A belt pulley drives a cabinet's doors. This part holds its shaft and carries the motor behind it. From the shaft's axis, x outward and y up, in mm:

- Shaft: 6 thick, in two flanged bearings 6 x 15 x 5 (flange 17 x 1.2). From its collar to its clip are 16.55, and it should float 0.1 to 0.3.
- The part lies against a steady frame. A 17.2 hole there centres the front bearing's flange.
- Fixing: M4 threads in front, at (-24, 5.26) and (12, -19.24).
- Motor: on two M4 studs 8 long, screwed in from behind at (-19, -8) and (-2, -19). Torque reaches 0.16 N m.
- Belt pull: 30 N across the shaft, 15.5 in front of the frame's back.
- A shell's inner corner, radius 50, is centred at (-8, -35.7).

Indoor use, 175 pieces yearly.

Both bearings must be in line, so they share one bore reamed to 14.99 mm for a light press fit. The block is sawn from flat aluminium bar, and its two faces are milled as seats for the flanges.

The shaft sets the thickness: 16.55 less two flanges of 1.2 mm leaves 14.15. I make it 14 mm, which gives 0.15 mm of float, and the faces must hold a few hundredths.

The bearings' middles are then 11.4 mm apart, and the belt pulls 16.8 mm in front of the first one. The front bearing carries 30 x 28.2 / 11.4 = 74 N and the rear one 44 N, which is little for either.

The studs screw straight into the aluminium, with countersunk mouths so that their shoulders seat flat. The outer end is mitred at 30 degrees. A square end 16 mm out would reach 52.5 mm from the corner's centre and hit the shell.

The part in build123d (millimetres):

```python
"""Bearing block. One reamed bore takes both flanged bearings, and two milled faces their flanges; the outer end is mitred to clear the shell's corner."""

import math
from build123d import *

CLEAR_M4 = 4.5
RAIL_SCREW_V = 16.5
LOW_SCREW_V = -8
GUIDE_V = -9.5
GUIDE_H = 10
STRIKER_T = 2.5
STRIKER_V = GUIDE_V + GUIDE_H
ANGLE_V = STRIKER_V + STRIKER_T
CLAMP_CAP_T = 1.5
BELT_PITCH = 2
PULLEY_TEETH = 20
PITCH_R = PULLEY_TEETH * BELT_PITCH / (2 * math.pi)
BELT_BACK = 0.376
CLAMP_FOOT = PITCH_R + BELT_BACK + CLAMP_CAP_T
BELT_V = ANGLE_V + CLAMP_FOOT
DRIVE_BEARING = (6, 15, 5)
BEARING_PRESS = 0.01
HOUSING_T, HOUSING_TOP, HOUSING_H, HOUSING_IN, HOUSING_OUT, HOUSING_MITRE, LEAD_IN = 14, 11, 35, 30, 16, 30, 0.3
HOUSING_SCREWS, MOTOR_POSTS = [(-24, RAIL_SCREW_V - BELT_V), (12, LOW_SCREW_V - BELT_V)], [(-19, -8), (-2, -19)]


def outline(corners):
    """A face through corners (x, y) or (x, y, radius)."""
    with BuildSketch(mode=Mode.PRIVATE) as shape:
        with BuildLine():
            Polyline([c[:2] for c in corners], close=True)
        make_face()
        for x, y, *radius in corners:
            if radius:
                fillet(shape.vertices().sort_by_distance((x, y, 0))[0], radius[0])
    return shape.sketch


HOUSING_BORE = DRIVE_BEARING[1] - BEARING_PRESS

low, slant = HOUSING_TOP - HOUSING_H, HOUSING_H / 2 * math.tan(math.radians(HOUSING_MITRE))
shape = outline([(-HOUSING_IN, low), (HOUSING_OUT + slant, low), (HOUSING_OUT - slant, HOUSING_TOP), (-HOUSING_IN, HOUSING_TOP)])
with BuildPart() as block:
    with BuildSketch():
        add(shape)
        Circle(HOUSING_BORE / 2, mode=Mode.SUBTRACT)
    extrude(amount=HOUSING_T)
    chamfer(block.edges().filter_by(GeomType.CIRCLE), LEAD_IN)
    with Locations([Location(place, (180, 0, 0)) for place in HOUSING_SCREWS]):
        Hole(CLEAR_M4 / 2)
    with Locations([Location(place, (180, 0, 0)) for place in MOTOR_POSTS]):
        CounterSinkHole(2, CLEAR_M4 / 2, counter_sink_angle=90)  # M4

result = block.part
```
